- Turns fluid pressure into thrust on one brake shoe; two face each other in a cylinder.
- Datum: its inner end, which can touch the other piston; sizes run outward.
- Bore: honed iron, 19.05 mm. Its fluid ports, up to 3.3 mm across, open at mid-length. No seal may reach them, even when this piston follows the other, whose inner end can stand 11 mm past the middle.
- Seal: rubber ring 4.2 mm long, inner lip 12.2 mm free, back face at 17.5 mm. It is fitted from the inner end, and fluid must reach it.
- Spring: 9 mm outside, seated at 17 mm.
- Tappet: knurled shank, 7.03 mm before knurling and about 7.25 mm over the crests, 9 mm long. Its shoulder bears at 34 mm, on a flat 9.4 mm across.
- Boot: its fold needs room round the last 3 mm.
- Thrust 2,850 N in service, 5,700 N at proof; 5 mm stroke.
- Glycol brake fluid, -40 to 120 °C.
- 100,000 a year.

This is a bar-turning job, in free-cutting 11SMnPb30. Only the land needs grinding, and thin zinc follows.

The land is 18.98 mm across and runs from 17.5 to 31 mm, so it guides the piston and backs the seal with a 0.07 mm clearance. Ahead of it is a groove 5 mm wide with a 13 mm floor, which squeezes the inner lip by 0.4 mm. A cone leads the seal up from the 13 mm nose to a 17.5 mm collar. The collar stands 0.8 mm off the bore, and fluid passes there.

The spring sits in a 9.5 mm pocket. A 7 mm reamed socket takes the shank, and the knurl bites into its soft wall. About 4 mm of solid steel separates the two holes, so no fluid gets through. The tappet's shoulder presses on 19 mm², which is 150 MPa in service and 300 MPa at proof; the drawn bar yields at about 375 MPa. The last 3 mm is reduced to 12.5 mm for the boot.

The part in FreeCAD (millimetres):

```python
"""Piston."""

import FreeCAD as App
import Part
from FreeCAD import Vector
from math import cos, radians, tan

BORE_D = 19.05
DRILL_POINT = 118  # included angle of the drill's point
PISTON_D, PISTON_L, PISTON_CHAMFER = BORE_D - 0.07, 34, 0.5
NOSE_D, NOSE_L = 13, 4  # meets the other piston, even at the end of its travel, before a seal reaches a port
COLLAR_D, COLLAR_L, COLLAR_R = 17.5, 2, 0.4  # the seal slides up a cone and over it; the fluid passes it
SEAL_GROOVE_D, SEAL_GROOVE_Z, SEAL_GROOVE_W = 13, 12.5, 5
SPIGOT_D, SPIGOT_L = 12.5, 3  # leaves room for the boot's fold
POCKET_D, POCKET_DEPTH = 9.5, 17  # seat of the spring
SOCKET_D, SOCKET_DRILL_D, SOCKET_REAMED, SOCKET_DRILLED = 7, 6.8, 10, 11  # takes the tappet


def cone(d, angle=DRILL_POINT):
    """Height of a cone of that diameter and included angle."""
    return d / 2 / tan(radians(angle / 2))


LAND_FROM, LAND_TO = SEAL_GROOVE_Z + SEAL_GROOVE_W, PISTON_L - SPIGOT_L

c = PISTON_CHAMFER

# Half section, from the pocket's floor round the nose to the collar
nose = Part.makePolygon([Vector(r, 0, z) for r, z in [
    (0, POCKET_DEPTH),
    (POCKET_D / 2, POCKET_DEPTH),
    (POCKET_D / 2, c),
    (POCKET_D / 2 + c, 0),
    (NOSE_D / 2 - c, 0),
    (NOSE_D / 2, c),
    (NOSE_D / 2, NOSE_L),
    (COLLAR_D / 2, SEAL_GROOVE_Z - COLLAR_L),
    (COLLAR_D / 2, SEAL_GROOVE_Z - COLLAR_R),
]])

# Rounded edge of the collar
k = COLLAR_R * (1 - cos(radians(45)))
collar_round = Part.Arc(
    Vector(COLLAR_D / 2, 0, SEAL_GROOVE_Z - COLLAR_R),
    Vector(COLLAR_D / 2 - k, 0, SEAL_GROOVE_Z - k),
    Vector(COLLAR_D / 2 - COLLAR_R, 0, SEAL_GROOVE_Z),
).toShape()

# From the seal groove over the land and the spigot, down the socket and back along the axis
tail = Part.makePolygon([Vector(r, 0, z) for r, z in [
    (COLLAR_D / 2 - COLLAR_R, SEAL_GROOVE_Z),
    (SEAL_GROOVE_D / 2, SEAL_GROOVE_Z),
    (SEAL_GROOVE_D / 2, LAND_FROM),
    (PISTON_D / 2, LAND_FROM),
    (PISTON_D / 2, LAND_TO - c),
    (PISTON_D / 2 - c, LAND_TO),
    (SPIGOT_D / 2, LAND_TO),
    (SPIGOT_D / 2, PISTON_L - c),
    (SPIGOT_D / 2 - c, PISTON_L),
    (SOCKET_D / 2 + c, PISTON_L),
    (SOCKET_D / 2, PISTON_L - c),
    (SOCKET_D / 2, PISTON_L - SOCKET_REAMED),
    (SOCKET_DRILL_D / 2, PISTON_L - SOCKET_REAMED),
    (SOCKET_DRILL_D / 2, PISTON_L - SOCKET_DRILLED),
    (0, PISTON_L - SOCKET_DRILLED - cone(SOCKET_DRILL_D)),
    (0, POCKET_DEPTH),
]])

profile = Part.Face(Part.Wire(nose.Edges + [collar_round] + tail.Edges))
result = profile.revolve(Vector(0, 0, 0), Vector(0, 0, 1), 360)
Part.show(result)
```
